A vacuum pad has air channels milled in its back. This part closes them and passes the pressing force into the pad.

Positions are from the pad's centre, seen from behind, as x, y in mm.
- Recess: 116 x 112, 4 deep, corners R6. The cover must not stand above it.
- A sponge gasket stands 0.7 proud of the recess floor and must be pressed level.
- M3 threads in the floor at x = 0 and ±52, y = 0 and ±40, except the centre.
- Four M4 screws pass through to the pad at x = ±14, y = 0 and 20.
- Two 3 mm dowels enter 3.5 mm at (-25, 20) and (28, 0).
- A G1/8 hose elbow with a 4 mm thread screws in at (-41, 10).
- Up to 0.48 bar of vacuum; 121 N from a 66 x 32 carrier.
- 200 a year.

A flat plate does all of this, so it is laser-cut from 4 mm 6061, the depth of the recess. At 115.4 x 111.4 mm it has 0.3 mm of room all round. The holes follow in a jig.

The thickness also has to hold the elbow: 4 mm of G1/8 is 4.4 turns, enough for a light hose, and no separate boss is needed.

Eight countersunk M3 screws press the gasket level and bring the cover down on metal, so the squeeze doesn't depend on how hard they are tightened. Their heads end flush, so they don't stand above the recess either; the carrier ends over 10 mm short of the nearest one. The M4 screws pass through 4.5 mm holes. The dowel holes are 3.2 mm, close enough to key the pad and loose enough to drill.

The part in OpenSCAD (millimetres):

```openscad
// Chamber cover. Closes the channels, flush with the pad's back

$fn = 96;
eps = 0.01;

CLEARANCE_M3 = 3.4;
CLEARANCE_M4 = 4.5;
SUNK_HEAD_M3 = 6.72;  // ISO 10642: head
G18_D = 9.73;
DOWEL_PLAY = 0.2;  // in the piece that a dowel locates, where that hole is drilled
SMALL_LEAD = 0.3;
CARRIER_SCREW_Y = 14;
CARRIER_SCREW_Z = 10;
DOWEL_D = 3;
CARRIER_DOWELS = [[-25, CARRIER_SCREW_Z], [28, -CARRIER_SCREW_Z]];  // uneven, so that a pad fits one way up only
CARRIER_SCREWS = [for (i = [-1, 1], k = [-1, 1]) [i * CARRIER_SCREW_Y, k * CARRIER_SCREW_Z]];
PAD_W = 120;
PAD_H = 116;
PAD_DROP = 10;  // its centre under the carrier's centre
RIM = 2;
RECESS_R = 6;
COVER_T = 4;
COVER_PLAY = 0.3;
PAD_PORT_X = -41;
COVER_SCREW_X = 52;
COVER_SCREW_Y = 40;
COVER_W = PAD_W - 2 * (RIM + COVER_PLAY);
COVER_H = PAD_H - 2 * (RIM + COVER_PLAY);
COVER_SCREWS = [for (i = [-1:1], k = [-1:1]) if (i != 0 || k != 0) [i * COVER_SCREW_X, k * COVER_SCREW_Y]];
PAD_SCREWS = [for (p = CARRIER_SCREWS) p + [0, PAD_DROP]];
PAD_DOWELS = [for (p = CARRIER_DOWELS) p + [0, PAD_DROP]];
PAD_PORT = [PAD_PORT_X, PAD_DROP];

// Through hole, down from z = 0
module hole(d, depth, lead = 0) {
    translate([0, 0, -depth - eps])
        cylinder(d = d, h = depth + 2 * eps);
    if (lead > 0)
        countersink(d, d + 2 * lead);
}

// 90 degree countersink with its mouth at z = 0
module countersink(d, mouth) {
    depth = (mouth - d) / 2;
    translate([0, 0, -depth])
        cylinder(r1 = d / 2, r2 = mouth / 2 + eps, h = depth + eps);
}

module cover() {
    difference() {
        linear_extrude(COVER_T)
            offset(r = RECESS_R)
                square([COVER_W - 2 * RECESS_R, COVER_H - 2 * RECESS_R], center = true);

        translate([0, 0, COVER_T]) {
            for (p = PAD_SCREWS)
                translate(p) hole(CLEARANCE_M4, COVER_T);
            for (p = COVER_SCREWS)
                translate(p) {
                    hole(CLEARANCE_M3, COVER_T);
                    countersink(CLEARANCE_M3, SUNK_HEAD_M3);
                }
            for (p = PAD_DOWELS)
                translate(p) hole(DOWEL_D + DOWEL_PLAY, COVER_T, SMALL_LEAD);
            translate(PAD_PORT) hole(G18_D, COVER_T);  // G1/8
        }
    }
}

cover();
```
